A drone's flap is a light closed box, 328 mm long, hinged along its lower front edge. I need the member that closes the front of the box and joins its two skins. There are two flaps on each aircraft, so 24 a year.

Measure from the hinge line, aft and up. The upper skin begins 1 mm aft, and nothing may stand ahead of that. Its bonding face is 16.1 mm up there and falls aft at 12°, the same over the whole length. The lower skin's inner face is 0.8 mm up.

Four ribs butt against the rear, at 1.5, 94, 187 and 326 mm from the inner end. The flap only moves down, up to 40°. The hinge moment is 0.2 N m, taken by a horn beside the third rib.

The section is the same from end to end, so a sawn strip suits it: one saw setting makes the bevel, and the strip is cut to length. I use spruce, which is light, glues well and has its grain along the span.

The strip is 3 mm thick and 328 mm long. Its front face is 15.3 mm high and its rear face 14.7 mm. The bevelled top meets the falling upper skin over the full 3 mm. A square edge would touch along one line only.

It stands 1 mm behind the hinge line, flush with the upper skin's front edge. No further setback is needed, since the flap never swings up. The hinge moment is small and leaves through the horn, so the strip needs no holes or thicker places.

The part in build123d (millimetres):

```python
"""Flap spar. The origin lies at hinge height, 2.5 mm aft of the hinge line, in the middle of the strip's length and thickness; x runs along the span, y aft, z up."""

import math
from collections import namedtuple
from build123d import *

SKIN = 1.3
LEAF = 0.8  # skins of the control surfaces
BOND = 0.18  # bond line
RIB_T = 3
AFT_ROOT = 73
WEDGE = 12
EDGE = 1.7
Surface = namedtuple("Surface", "x0 x1 aft0 aft1 wedge setback horn ribs skin", defaults=(SKIN,))  # ends, chord at the ends, section angle, room for the up stroke, places of the horn and of further ribs, skin under the servo
FLAP = Surface(116, 444, AFT_ROOT, AFT_ROOT, WEDGE, 1, 300, (210,))


def tan(degrees):
    return math.tan(math.radians(degrees))


def surface_aft(s, x):
    return s.aft0 + (s.aft1 - s.aft0) * (x - s.x0) / (s.x1 - s.x0)


def surface_top(s, x, y):
    return EDGE + (surface_aft(s, x) - y) * tan(s.wedge)


def under_top(s, x, y):
    return surface_top(s, x, y) - (LEAF + BOND / 2) / math.cos(math.radians(s.wedge))


def spar_section(s, x):
    """A surface's spar, bevelled to lie against both skins."""
    return [(-RIB_T / 2, LEAF), (RIB_T / 2, LEAF), *((y - RIB_T / 2, under_top(s, x, s.setback + y)) for y in (RIB_T, 0))]


section = spar_section(FLAP, FLAP.x0)
length = FLAP.x1 - FLAP.x0

with BuildPart() as wood:
    with BuildSketch(Plane.YZ):
        Polygon(*section, align=None)
    extrude(amount=length / 2, both=True)

result = wood.part
```
